We need the end stop for the spring of a small slip clutch. The spring sits round a 12 mm aluminium spindle with two flats 10 mm apart. It is 16 mm outside, made of 1.5 mm wire, and pushes towards the spindle's free end with 37 N. Your part holds it there.

It must seat hard on the spindle's end face, so that the spring's length is set without adjustment. The end face has an M3 thread in its centre. A plywood disc passes 9 mm beyond that face and can turn relative to the spindle when the clutch slips. Between the two, a 2 mm steel wire sweeps across the spindle's axis at every turn, its near side 5 mm beyond the face. Nothing may touch disc or wire. Dry indoor use, two a year.

The cap has to reach past the spring, bear on the spindle and stay clear of the wire and the disc. A plain round plate does all three.

I make it 18 mm across, 1 mm more than the spring all round. It is mild steel, laser-cut, then drilled and countersunk in a jig and tumbled to take off the burrs.

The spring's load is small. It pushes the cap off the spindle, so the screw's head has to hold it. The spring's wire runs at 7.25 mm radius and the head reaches out to 3.35 mm: 37 × 3.9 / (2π × 3.35) = 6.9 N mm per mm, or about 6.6 N/mm² in a 2.5 mm plate. So the screw settles the thickness. The countersink for an M3 head, 6.7 mm down to 3.4 mm, is 1.65 mm deep and leaves 0.85 mm of straight hole below it. The head lies flush, which leaves 2.5 mm to the sweeping wire and 6.5 mm to the disc.

The model, in FreeCAD:

```python
"""Spring cap."""

import FreeCAD as App
import Part
from FreeCAD import Vector

CAP_D = 18
CAP_T = 2.5
CLEAR = {3: 3.4, 4: 4.5, 5: 5.5, 6: 6.6}
SINK = {3: 6.7, 4: 9, 5: 11.2, 6: 13.4}  # ISO 10642 heads
UP = Vector(0, 0, 1)


def sunk_holes(shape, points, thread, z, way):
    """Holes for countersunk screws whose heads lie in the face at z."""
    sink_r = SINK[thread] / 2
    for x, y in points:
        head = Vector(x, y, z)
        shape = shape.cut(Part.makeCylinder(CLEAR[thread] / 2, 2 * CAP_T, head, -way))
        # 90 degree countersink: as deep as its radius
        shape = shape.cut(Part.makeCone(sink_r, 0, sink_r, head, -way))
    return shape


part = Part.makeCylinder(CAP_D / 2, CAP_T)
part = sunk_holes(part, [(0, 0)], 3, CAP_T, UP)

result = part
Part.show(result)
```
